A flexible conduit with a cable and an air tube drops from above to the robot's gripper, which turns under the wrist. We need an upright to hold the conduit's upper end high enough for it to swing.

The upright is screwed to a vertical flat on the round wrist housing. The flat is 36 mm wide and has two M6 threads on its centre line, 40 mm apart. With the lower thread as datum, the housing runs from 32 mm below to 60 mm above. A 6 mm steel plate that carries the conduit is welded to the upright's top, with its underside 413 mm up. The two lines climb the upright and must be tied to it. The plate holds the conduit 170 mm to the side of the upright's middle. Reckon with 50 N there in any direction. One per robot, 120 a year.

Steel angle of 45 × 45 × 4 mm does everything here: one leg lies on the flat, the other stiffens it. It's mild steel because the conduit's plate is welded on. Sawing to 435 mm and drilling two holes is all the work.

The top end is 413 mm above the lower screw, as the conduit needs. The bottom end is 22 mm below it, still 10 mm short of the housing's lower edge.

Both holes are 6.6 mm, in the middle of the leg and 40 mm apart. They fall on the flat's centre line, and the leg overhangs the flat by about 4 mm on each side.

With 50 N at the top, the moment at the upper screw is 50 × 0.373 = 19 N m. In its weakest direction the angle has a section modulus of about 1,500 mm³, which makes that 13 MPa. A sideways pull on the conduit also twists the angle about its corner, 180 mm away, with 50 × 0.18 = 9 N m. Its torsion constant is 86 × 4³ / 3 = 1,835 mm⁴, so the shear is 9,000 × 4 / 1,835 = 20 MPa. Together they come to less than 40 MPa, and the steel yields at 235. Cable ties go round the whole section.

The model, in CadQuery:

```python
"""Mast. An angle about its corner; the leg along y is screwed to the wrist housing. z = 0 lies 12 mm below the lower screw."""

import cadquery as cq

CLEAR = {3: 3.4, 4: 4.5, 5: 5.5, 6: 6.6, 8: 9, 10: 11, 12: 13.5, 16: 17.5}
MAST_SIDE, MAST_T, MAST_FROM, MAST_TO, MAST_HOLES = 45, 4, -10, 425, [(0, 12), (0, 52)]

mast = (
    cq.Workplane("XY", origin=(0, 0, MAST_FROM))
    .polyline([(0, 0), (MAST_SIDE, 0), (MAST_SIDE, MAST_T), (MAST_T, MAST_T), (MAST_T, MAST_SIDE), (0, MAST_SIDE)])
    .close()
    .extrude(MAST_TO - MAST_FROM)
)
holes = (
    cq.Workplane("YZ")
    .pushPoints([(MAST_SIDE / 2 + y, z) for y, z in MAST_HOLES])
    .circle(CLEAR[6] / 2)
    .extrude(MAST_T)
)

result = mast.cut(holes)
```
